The lower guide rail of a gantry's horizontal axis, one per machine, 60 a year. Four rollers with 90° vee grooves guide the carriage, two of them on this rail, 400 mm apart. The carriage travels 1,900 mm, plus up to 47 mm of overrun at each end, and felt wipers reach 33 mm beyond each roller's axis. They must stay on the rail.

The rail lies on a ground steel seat. From the seat's screw row, a 2 mm high shoulder stands 13 mm to one side, and the tip of the vee must lie 17 mm to the other. The roller's mid-plane is 10 mm above the seat. The seat has 38 M6 threads at 66 mm pitch and can take 6 mm pins. The carriage plate passes 26 mm above the seat, so no screw head may stand proud.

Worst load: 5.5 kN from one roller, toward the shoulder. Oily chips are normal.

The wipers sweep 1,900 + 400 + 94 + 66 = 2,460 mm, so the rail is 2,500 mm long. It is one piece, because a joint would pass under the rollers.

The section is 30 mm wide and 20 mm thick, which centres the vee on the rollers. The 90° edge ends in a 4 mm flat, so the rollers run on the flanks and not on a sharp tip. Opposite lies a flat heel. It bears on the shoulder and takes the 5.5 kN directly, leaving the screws to clamp.

The holes are 6.6 mm with counterbores 11 mm wide and 6.4 mm deep, which sink the M6 heads. Four 6 mm pin holes at 792 mm pitch fall midway between screws.

Rolling contact needs a hard surface, so the material is C45. Drawn bar is cut to length, milled to the vee, drilled, induction-hardened and ground. It stays uncoated, since a coat would wear off under the rollers; the oiled wipers protect it.

The part in build123d (millimetres):

```python
"""Vee rail."""

import math
from build123d import *

UP = (0, 0, 1)
RIGHT = (1, 0, 0)
LEFT = (-1, 0, 0)
BACK = (0, 1, 0)
HANGING = (Align.CENTER, Align.CENTER, Align.MAX)


def grid(xs, ys):
    return [(x, y) for x in xs for y in ys]


def row(count, pitch):
    return [(k - (count - 1) / 2) * pitch for k in range(count)]


CLEAR = {4: 4.5, 5: 5.5, 6: 6.6, 8: 9, 12: 13.5, 16: 17.5}
COUNTERBORE = {4: 8, 5: 10, 6: 11, 8: 15}
RAIL_L = 2500  # one piece, without a joint
RAIL_T = 20
RAIL_TIP, RAIL_HEEL = 17, 13
VEE_LAND = 4
RAIL_SCREWS, RAIL_SINK = grid(row(38, 66), [0]), 6.4
RAIL_DOWELS, RAIL_DOWEL = grid(row(4, 792), [0]), 6


def face(origin, z=UP, x=None):
    return Plane(origin, x_dir=x or (BACK if z in (LEFT, RIGHT) else RIGHT), z_dir=z)


def spots(points, height, way=UP):
    """Mouths of holes, or seats of screws, on a level face that looks the given way."""
    return [face((x, y, height), way).location for x, y in points]


def drilled(mouths, d, depth):
    with Locations(mouths):
        Cylinder(d / 2, depth, align=HANGING, mode=Mode.SUBTRACT)


def outline(points, plane=Plane.XY):
    clockwise = sum(a[0] * b[1] - a[1] * b[0] for a, b in zip(points, points[1:] + points[:1])) < 0
    with BuildSketch(plane) as sketch:
        Polygon(*(points[::-1] if clockwise else points), align=None)
    return sketch.sketch


def vee(tip, thickness):
    """The corners of a 90 degree running edge, from the seat upward."""
    flank = (thickness - VEE_LAND) / 2
    root = tip - math.copysign(flank, tip)
    return [(root, 0), (tip, flank), (tip, thickness - flank), (root, thickness)]


def rail_holes(screws, dowels):
    drilled(spots(screws, RAIL_T), CLEAR[6], RAIL_T)
    drilled(spots(screws, RAIL_T), COUNTERBORE[6], RAIL_SINK)
    drilled(spots(dowels, RAIL_T), RAIL_DOWEL, RAIL_T)


RAIL_SECTION = [(-RAIL_HEEL, 0), *vee(RAIL_TIP, RAIL_T), (-RAIL_HEEL, RAIL_T)]

with BuildPart() as part:
    extrude(outline(RAIL_SECTION, Plane.YZ), RAIL_L / 2, both=True)
    rail_holes(RAIL_SCREWS, RAIL_DOWELS)

result = part.part
```
